Rope and rags must not reach the motor cable where it leaves a drum's fixed rear spindle. This cover closes the drum's end. Measured aft from the drum's end face, which is 92 mm across, the rotating hub sticks out 1 mm, and an arm 20 mm wide crosses the axis from 12 to 28 mm; it ends 15 mm past the axis on one side and runs away on the other. The spindle's head is 28 mm across and ends at 22 mm. An M6 cap screw head, 10 mm wide and 6 mm high, stands on the arm's rear face. Two M3 threads in that face lie 7 mm either side of the axis, across the arm. It meets knocks and scraping in sewage, with no working load; 200 a year.

Knocks and grit call for a tough plastic that hardly swells in water, and the shape is round: acetal, turned from bar, then milled for the arm. The base matches the drum's 92 mm and curves to a closed tip over 42 mm, so a rope slides off.

The base sits level with the arm's front face, 12 mm behind the drum. A solid collar of 68 mm diameter runs forward from it and leaves only 3 mm to the drum and 2 mm to the hub, which keeps rags out everywhere but at the arm's slot.

That slot is 20.4 mm wide, runs through the collar and 16 mm into the cone to straddle the arm, and is open on the side where arm and cable leave. A 28.2 mm bore centres the cone on the spindle's head, and a recess clears the M6 head. The two M3 heads lie deep in 7.5 mm counterbores, with 11 mm of plastic under them.

The cone alone does not protect the cable: where it leaves the spindle, the slot leaves a window of 20.4 by 12 mm between drum and arm, and rags can reach the cable through it. The cone slides over the arm from behind, so it can't bridge this window itself. The arm's designer is therefore asked for an acetal block on the arm's front face, 20 mm wide, 9 mm thick and reaching from 28 to 45 mm off the axis, with the edge beside the cable rounded. It stands in the collar's slot with 0.2 mm to spare on each side and, like the collar, leaves 3 mm to the drum. One sunk M3 screw holds it, at most 4 mm deep in the arm so that it stays short of the cable, and is set before the arm goes on. Until the arm has this block, rags can still reach the cable, so no robot may go into a sewer without it.

The part in CadQuery (millimetres):

```python
"""Tail cone. z runs aft along the drum's axis from the drum's middle, so the drum's end face is at z = 330; arm and cable leave toward +x."""

import cadquery as cq

CLEARANCE = {2: 2.4, 2.5: 2.9, 3: 3.4, 4: 4.5, 5: 5.5, 6: 6.6}
END_R = 46
REAR_END = 352
CONE_PILOT = 28.2
CONE_RECESS = (11.5, 6.5)
GUARD_R = 34
GUARD_Z = 333
ARM_W = 20
LEG_Z = 342
CONE_GRIP = 11
TAIL_LEG = 16
CONE_SCREW_Y = 7
CONE_BORE = 7.5
CONE_TIP = 384
CONE_ARCS = [((END_R, LEG_Z), (37, 357.5), (25.2, 371.3)), ((25.2, 371.3), (13.6, 380.4), (0, CONE_TIP))]
CORNER_R = 5.5
SIDES = (-1, 1)


def level(z):
    return cq.Workplane("XY", origin=(0, 0, z))


leg = TAIL_LEG
spindle_end = REAR_END

profile = cq.Workplane("XZ").moveTo(*CONE_ARCS[0][0])
for _, middle, end in CONE_ARCS:
    profile = profile.threePointArc(middle, end)
cone = profile.lineTo(0, LEG_Z).close().revolve(360, (0, 0), (0, 1))

# a collar narrows the gap to the drum and its hub; a block on the arm must fill the collar's slot
collar = level(GUARD_Z).circle(GUARD_R).extrude(LEG_Z - GUARD_Z)

cone_slot = (
    cq.Workplane("XY")
    .center(20, 0)
    .rect(80, ARM_W + 0.4)
    .extrude(LEG_Z + leg)
    .edges("|Z")
    .fillet(CORNER_R)
)
pilot = level(spindle_end + 0.3).circle(CONE_PILOT / 2).extrude(-2 * leg)  # pilots on the spindle's head
recess_d, recess_depth = CONE_RECESS
recess = level(LEG_Z + leg).circle(recess_d / 2).extrude(recess_depth)

result = (
    cone.union(collar)
    .cut(cone_slot)
    .cut(pilot)
    .cut(recess)
    .copyWorkplane(level(CONE_TIP))
    .pushPoints([(0, s * CONE_SCREW_Y) for s in SIDES])
    .cboreHole(CLEARANCE[3], CONE_BORE, CONE_TIP - LEG_Z - leg - CONE_GRIP, CONE_TIP - LEG_Z)
)
```
